- The flange frames the front opening of a tank of soap emulsion and gives a removable apron something to seal and screw against.
- Datum: machine's front left edge on the floor; x right, y back, z up, in mm.
- Tank: steel, 6 thick, outside x 165 to 915, underside z 850. Before any notching its front edges are at y -500; above z 967 they slope back.
- One gasket, 3 thick and squeezed to 2.5, lies on the flange and runs on up the walls' edges, so the two must be flush.
- The apron is 3 thick. Its M6 x 16 screws are at z 862, eleven from x 182.5 to 897.5, and at z 906 and 950 on both end lines.
- The bath stands at z 960, at 40 °C.
- With the apron off, two cones of 104 diameter come out forward, on axes at x 337 and 731, z 961.
- 40 a year.

The sealing face has to be continuous round three sides, so the flange is a single U, laser cut from 10 mm S235, let into the tank's front edges and welded. Three separate bars would put two joints under the gasket, below the bath's level.

The thickness comes from the screws. Of an M6 x 16, the apron takes 3 mm and the gasket 2.5, which leaves 10.5 mm. A 10 mm flange uses nearly all of that, and its threads are tapped right through. All fifteen so open into the bath, up to 98 mm below its level, and the gasket doesn't stop what creeps along a thread and out under the screw's head. So the screws are set in thread sealant, of a grade that a hand key undoes, and it is put on afresh each time the apron goes on.

The U is 36 mm wide, 30 mm of it inside the tank's 6 mm walls, so each screw has metal on both sides. Its lower inner edge is at z 886. The cones reach down to 961 - 52 = 909 and pass 23 mm above it.

The arms end at z 962, just below the slope, so the flange stays flat. The inner corners have an 8 mm radius.

CAD program (CadQuery, mm):

```python
"""Apron flange. x and z are the machine's; y = 0 is the flange's back face, which lies at the machine's y -490."""

import cadquery as cq

TANK_X0 = 165
TANK_X1 = 915
TANK_Z0 = 850
TANK_Z1 = 1180
TANK_X = (TANK_X0 + TANK_X1) / 2
FLANGE_T = 10
FLANGE_W = 36
FLANGE_Z1 = 962
APRON_SPAN, APRON_ROW, APRON_SCREW_Z, APRON_RISE = 715, 11, 862, 44
APRON_ROW_X = [TANK_X + APRON_SPAN * (k / (APRON_ROW - 1) - 0.5) for k in range(APRON_ROW)]
APRON_SCREWS = [(x, APRON_SCREW_Z) for x in APRON_ROW_X] + [(TANK_X + s * APRON_SPAN / 2, APRON_SCREW_Z + k * APRON_RISE) for s in (-1, 1) for k in (1, 2)]


opening = (
    cq.Workplane("XZ")
    .moveTo(TANK_X0 + FLANGE_W, TANK_Z0 + FLANGE_W)
    .rect(TANK_X1 - TANK_X0 - 2 * FLANGE_W, TANK_Z1 - TANK_Z0 - FLANGE_W, centered=False)
    .extrude(FLANGE_T)
    .edges("|Y")
    .fillet(8)
)

flange = (
    cq.Workplane("XZ")
    .moveTo(TANK_X0, TANK_Z0)
    .rect(TANK_X1 - TANK_X0, FLANGE_Z1 - TANK_Z0, centered=False)
    .extrude(FLANGE_T)
    .cut(opening)
)

# Tapped holes are drawn at the thread's size. They open into the bath, so their screws are set in thread sealant.
screws = cq.Workplane("XZ").pushPoints(APRON_SCREWS).circle(6 / 2).extrude(FLANGE_T)

result = flange.cut(screws)
```
